- Job: the gripping surface on a robot's metal fingers. Each of the two fingers has three flat faces that form a cradle, and each face gets one.
- Faces: 26 mm wide, and flat for at least 40 mm.
- When the gripper is shut, the bare fingertips stand 6.2 mm apart. The gap should then be all but closed.
- Each finger presses with 340 N at the middle of its cradle. Together they must hold 30 kg by friction when the load hangs straight down between them.
- Objects may be oily, wet, rough or sharp-edged. Worn pieces are replaced in the workshop.
- 240 a year.

To hold 294 N with two fingers at 340 N each, the friction must be at least 294 / 680 = 0.43. Bare aluminium does not reach that reliably; rubber on a dry surface gives 0.5 or more. Oil or water on the object can lower this to about 0.2, and friction then holds only 0.2 × 680 = 136 N, or 14 kg. So the pads meet the 30 kg on a dry load, but not on an oily or wet one. No rubber or tread that I know surely keeps 0.43 through oil, and at 0.2 each finger would have to press with 294 / (2 × 0.2) = 735 N, over twice what it has. The lead engineer must therefore choose: a gripper drive for 735 N a finger, or a rule in the gripper's instructions that an oily or wet load never hangs between the fingers, but is taken with one finger under it, so that it rests in that finger's cradle. I advise the rule, since the finger then carries the weight without friction. Wiping the load is not enough, since a film of oil stays behind. Until this is settled, the gripper may lift dry loads only. I take NBR because oil does not swell it.

The shut gap sets the thickness: two pads of 3 mm fill 6.0 of the 6.2 mm, so the fingers still close without crushing them. Each pad is 40 x 26 mm, which covers the shortest face and fits the other two, so one shape serves all six places. With a finger's whole force on one pad the pressure is 340 / (40 × 26) = 0.33 MPa.

The pads are cut from sheet by laser, with no tool to make, and glued on. Their corners are rounded by 2 mm, since a sharp corner is where peeling starts.

CAD program (CadQuery, mm):

```python
"""Jaw pad."""

import cadquery as cq

JAW_PAD = (40, 26, 3)


def make_jaw_pad():
    return (
        cq.Workplane("XY")
        .box(*JAW_PAD, centered=(True, True, False))
        .edges("|Z")
        .fillet(2)
    )


result = make_jaw_pad()
```
